Please design the upper half of the wrist closure for an air-driven therapy glove, right hand, small size. It covers the back of the wrist and hand and carries the glove's back panel.

Datum: z = 0 is the side seam plane and y runs toward the fingers. At y = -138 the wrist is 44 mm wide and rises 18 above the seam. At y = -45 the hand is about 73 wide and rises 27 at its middle, with the top falling 9.4° toward the little finger. The back panel's rear edge crosses between y = -51 and -57 and is sewn on top of your part. A palm wrap joins along the thumb-side seam only.

From the little finger's side comes a hook strap, 46 wide and centred at y = -83. It must hold wherever it lands, with a pull of about 20 N. Worn on bare, sweating skin. 10,000 a year.

The strap has to catch anywhere, so the whole outside should be loop. I use loop-faced neoprene, soft toward the skin, 2 mm thick. The strap's 20 N over 46 × 2 mm is about 0.2 MPa, which is little for the cloth.

The hand widens from 44 to 73 mm and slopes sideways, so a flat cut would wrinkle at the thumb. The sheet is stretched over a last and trimmed there. That gives a half shell with rounded shoulders, of 19 mm radius at the wrist and 6 mm at the knuckle end, where the back of the hand is flatter.

It runs from y = -138 to -45. The front edge therefore passes 6 to 12 mm under the back panel, enough for a lapped seam that hides the cuff's own front edge. Both long edges end level at z = 0. The thumb-side edge meets the palm wrap, and the other stays free so that the glove opens.

The part in build123d (millimetres):

```python
"""Cuff."""

import math
from build123d import *

def tan(degrees):
    return math.tan(math.radians(degrees))


NEOPRENE = 2
GLOVE_ROWS = [(-148, -9, 39, -29, 20, 19, 0), (-138, -9, 39, -29, 20, 19, 0), (-120, -11, 39, -29, 20, 19, 0), (-102, -16, 39.5, -29, 20.5, 17, 1), (-84, -20, 39.5, -29, 21, 14, 4),
              (-68, -23, 40.5, -29, 21.6, 11, 7.5), (-56, -26, 44.5, -29, 24.6, 8, 9.4), (-45, -29, 48, -29, 29.1, 6, 9.4), (-35, -31, 50, -29, 33.2, 6, 9.4)]
BELLY_R = 23.5
CUFF_END = -138
CUFF_SEAM = -45


def slab(y0, y1, size=400):
    """All that lies between two planes across y."""
    return Solid.make_box(size, y1 - y0, size, Plane((-size / 2, y0, -size / 2)))


def right_of(x, size=400):
    """All that lies beyond a plane across x."""
    return Solid.make_box(size, size, size, Plane((x, -size / 2, -size / 2)))


def outlines(rows, wall=0.0, side=0, sink=0.0):
    """Sections with flat sides and round corners, set in by wall. side 1 or -1: only the half above or below z = 0, reaching sink beyond that plane."""
    wires = []
    for k, (y, x0, x1, z0, z1, *more) in enumerate(rows):
        before, after = rows[max(k - 1, 0)], rows[min(k + 1, len(rows) - 1)]
        shoulder, fall = more or [min(x1 - x0, z1 - z0) / 2 - 1, 0]
        x0, x1, z0, z1 = (size + s * wall * math.hypot(1, (after[i] - before[i]) / (after[0] - before[0])) for size, s, i in ((x0, 1, 1), (x1, -1, 2), (z0, 1, 3), (z1, -1, 4)))
        low, high, drop = -sink if side > 0 else z0, sink if side < 0 else z1, (x1 - x0) / 2 * tan(fall) * (side >= 0)
        with BuildSketch(Plane.XZ.offset(-y)) as section:
            Polygon((x0, low), (x1, low), (x1, high - drop), (x0, high + drop), align=None)
            if side <= 0:
                fillet(section.vertices().sort_by(Axis.Y)[:2], (BELLY_R if more else shoulder) - wall)
            if side >= 0:
                fillet(section.vertices().sort_by(Axis.Y)[-2:], shoulder - wall)
        wires.append(section.sketch.face().outer_wire())
    return wires


def glove_form(side, wall=0.0, sink=0.0):
    return Solid.make_loft(outlines(GLOVE_ROWS, wall, side, sink)).fix()


side = 1
front = CUFF_SEAM
edge = 100

with BuildPart() as fabric:
    add(glove_form(side))
    add([slab(-200, CUFF_END), slab(front, 100), right_of(edge)], mode=Mode.SUBTRACT)
    add(glove_form(side, NEOPRENE, 1), mode=Mode.SUBTRACT)

result = fabric.part
```
